If a robot's control fails, its lower arm swings on until a lug hits a rubbery pad. This part holds that pad on the shoulder casting. There is one at each end of the swing, so we need 400 a year.

The casting offers a milled flat, 80 mm long the way the pad faces and 32 mm wide. Its long middle line runs 143 mm from the shoulder axis. The bought pad is 28 mm wide, 34 mm high and 30 mm thick, held by one M6 screw that reaches 9 mm beyond its back. Its centre must be 27 mm above the flat.

The blow is 18 kN. The lug's side meets the pad's face 30° askew, at the edge nearer the shoulder axis, so up to 9 kN of the blow pushes sideways, away from that axis. The reducer's flange ends 122 mm from the shoulder axis, and a rib of the arm sweeps past 61 mm above the flat. A pad must be replaceable on site.

An 18 kN blow 27 mm above the seat tries both to slide the block and to tip it, with 490 N m. Its sideways part also tries to turn the block on the flat.

The block is 70 mm long in line with the flat, 28 mm wide like the pad, and 46 mm high. It clears the arm's rib by 15 mm and the reducer's flange by 7 mm. It is a plain cuboid milled from mild steel and blackened.

Sliding is taken by a 12 mm dowel in a reamed hole: 18,000 / 113 = 160 MPa in shear, even with no help from friction. Tipping is taken by two M10 screws, 47 and 11 mm from the rear edge. If the pad's grip on the lug keeps the blow straight, the front one sees about 10 kN. If the blow comes in askew, tipping to the rear gives it 8.5 kN and tipping to the side 9 × 27 / 14 / 2 = 8.7 kN. Together that is 17 kN, still inside the preload of about 27 kN that class 8.8 allows. Their heads lie in 11 mm deep counterbores, so nothing stands up toward the rib.

Turning is the weak spot, as there is only one dowel. With the blow at the pad's edge it comes to 9 × 71 - 15.6 × 14 = 420 N m, more than the screws' friction holds. The block then turns by some 1.6°, until the screws meet the sides of their 11 mm holes, 18 mm before and behind the dowel. Each takes 420 / 36 = 12 kN in shear, where an M10 of class 8.8 bears about 28 kN, so the block holds. After such a blow, set it straight and renew both screws.

The pad's M6 thread is 11 mm deep in the front face, so a worn pad comes off while the block stays in place.

The part in FreeCAD (millimetres):

```python
"""J2 stop block."""

import math
import FreeCAD as App
import Part
from FreeCAD import Vector

PITCH = 1.0         # M6
TAP_DRILL = 5.0     # M6
CLEARANCE = 11.0    # M10
POINT = 0.5 / math.tan(math.radians(70))    # height of a 140 degree drill point, in diameters


def drilled(spot, way, d, length, drill, depth):
    """A hole of diameter d to length, with its pilot drill to depth and the drill point beyond."""
    wide = Part.makeCylinder(d / 2, length, spot, way)
    pilot = Part.makeCylinder(drill / 2, depth, spot, way)
    point = Part.makeCone(drill / 2, 0, POINT * drill, spot + way * depth, way)
    return wide.multiFuse([pilot, point]).removeSplitter()


STOP_BLOCK = (70, 28, 46)
STOP_SPOTS, STOP_DOWEL_X = [(-12, 0), (24, 0)], 6

block = Part.makeBox(*STOP_BLOCK, Vector(-STOP_BLOCK[0] / 2, -STOP_BLOCK[1] / 2, 0))

# Clearance holes with counterbores
for x, y in STOP_SPOTS:
    block = block.cut(Part.makeCylinder(CLEARANCE / 2, STOP_BLOCK[2] + 2, Vector(x, y, -1)))
    block = block.cut(Part.makeCylinder(17 / 2, 11 + 1, Vector(x, y, STOP_BLOCK[2] - 11)))

# Reamed dowel hole, from below
STOP_DOWEL_HOLE = drilled(Vector(STOP_DOWEL_X, 0, 0), Vector(0, 0, 1), 12, 16, 12 - 0.2, 16 + 2)
block = block.cut(STOP_DOWEL_HOLE)

# Tapped hole for the stop pad
STOP_PAD_SEAT = Vector(-STOP_BLOCK[0] / 2, 0, 27)
STOP_PAD_HOLE = drilled(STOP_PAD_SEAT, Vector(1, 0, 0), 6, 11, TAP_DRILL, 11 + 3 * PITCH)
block = block.cut(STOP_PAD_HOLE)

result = block.Solids[0]
Part.show(result)
```
